Four long fasteners clamp an aluminium motor together end to end, which makes 20,000 a year. From the seat under the head, each passes a 4.5 mm hole through 4.2 mm of front shield, then a 4.6 mm hole through 148.8 mm of housing, and enters a blind M4 thread 8.2 mm deep in the rear shield. The head sits in a pocket 8 mm wide and 6 mm deep and must stay below its rim; the driver comes from the front. The motor warms from 20 to 125 C and cools again with every shift, and the joints must neither open nor overstress the fastener.

Heat is the hard case. Over 153 mm the aluminium outgrows steel by 153 × 11.5e-6 × 105 = 0.18 mm. If the aluminium did not give, that would add about 250 MPa in the shank and 280 MPa in the thread. Class 10.9, with a yield of 940 MPa, leaves ample room for the tightening stress, so I use 23MnB4 hardened to that class.

The bolt is headed from wire of 3.55 mm, the pitch diameter of M4, and the thread is rolled up from it. Nothing is cut away, and the slim shank stretches more gently than a full one. At 160 mm long it enters the thread by 7 mm and stops 1.2 mm short of its end. The head is 7 mm across and 4 mm high, so it lies 2 mm below the pocket's rim, and a 3 mm hexagon key drives it.

The part in CadQuery (millimetres):

```python
"""Tie bolt. M4, with the head of ISO 4762 on a waisted shank."""

import math

import cadquery as cq

tie_bolt_l = 160
tie_shank_d = 3.55
tie_rolled_l = 16
thread_d = 4

shank, tip = tie_shank_d / 2, -tie_bolt_l

tie_bolt_profile = [
    (0, tip),
    (1.5, tip),
    (thread_d / 2, tip + 0.5),
    (thread_d / 2, tip + tie_rolled_l),
    (shank, tip + tie_rolled_l),
    (shank, -0.2),
    (shank + 0.2, 0),
    (3.3, 0),
    (3.5, 0.2),
    (3.5, 3.6),
    (3.1, 4),
    (0, 4),
]

bolt = cq.Workplane("XZ").polyline(tie_bolt_profile).close().revolve(360, (0, 0), (0, 1))
socket = (
    cq.Workplane("XY", origin=(0, 0, 4))
    .polygon(6, 3 / math.cos(math.pi / 6))
    .extrude(-2.2)
)

result = bolt.cut(socket)
```
